I'm after the sealing ring that grips a brake hose in its port. The hose is 5 mm across, a nylon liner under an aramid braid and a polyurethane skin, with a metal tube inside it for support. The port is a 7.2 mm hole that ends in a 90° cone. From the other side comes a steel nut with a 5.1 mm bore and a 90° mouth that opens to 6.4 mm; it can advance 2.1 mm to close the joint.

Once tightened, the ring must seal mineral oil at up to 200 bar against both hose and port, and hold the hose against about 400 N. It is used once and replaced whenever the hose is shortened. Two go into each brake, so 200,000 a year.

The ring has to deform onto the hose before the nut's 2.1 mm runs out, so it is soft enough to yield and simple to turn: brass C360 from bar.

The bore is 5.1 mm, a slip fit on the hose. The outside is 6.8 mm, which drops into the 7.2 mm port with 0.2 mm all round. Length is 5 mm.

Both ends carry a 0.7 mm chamfer at 45°, matching the port's cone and the nut's mouth. That leaves a lip only 0.15 mm thick at each end. The lips fold in first and bite the hose's polyurethane skin, while the 0.85 mm wall in the middle keeps the ring from buckling. The chamfer on the port's cone makes the outer seal.

The two ends are alike, so it can't be fitted the wrong way round.

CAD program (FreeCAD, mm):

```python
"""Olive."""

import FreeCAD as App
import Part
from FreeCAD import Vector

HOSE_D = 5
OLIVE_D = 6.8
OLIVE_L = 5
OLIVE_CONE = 0.7

NUT_BORE = HOSE_D + 0.1

body = Part.makeCylinder(OLIVE_D / 2, OLIVE_L)
rims = [e for e in body.Edges if isinstance(e.Curve, Part.Circle)]
body = body.makeChamfer(OLIVE_CONE, rims)

bore = Part.makeCylinder(NUT_BORE / 2, OLIVE_L + 2, Vector(0, 0, -1))

result = body.cut(bore)
Part.show(result)
```
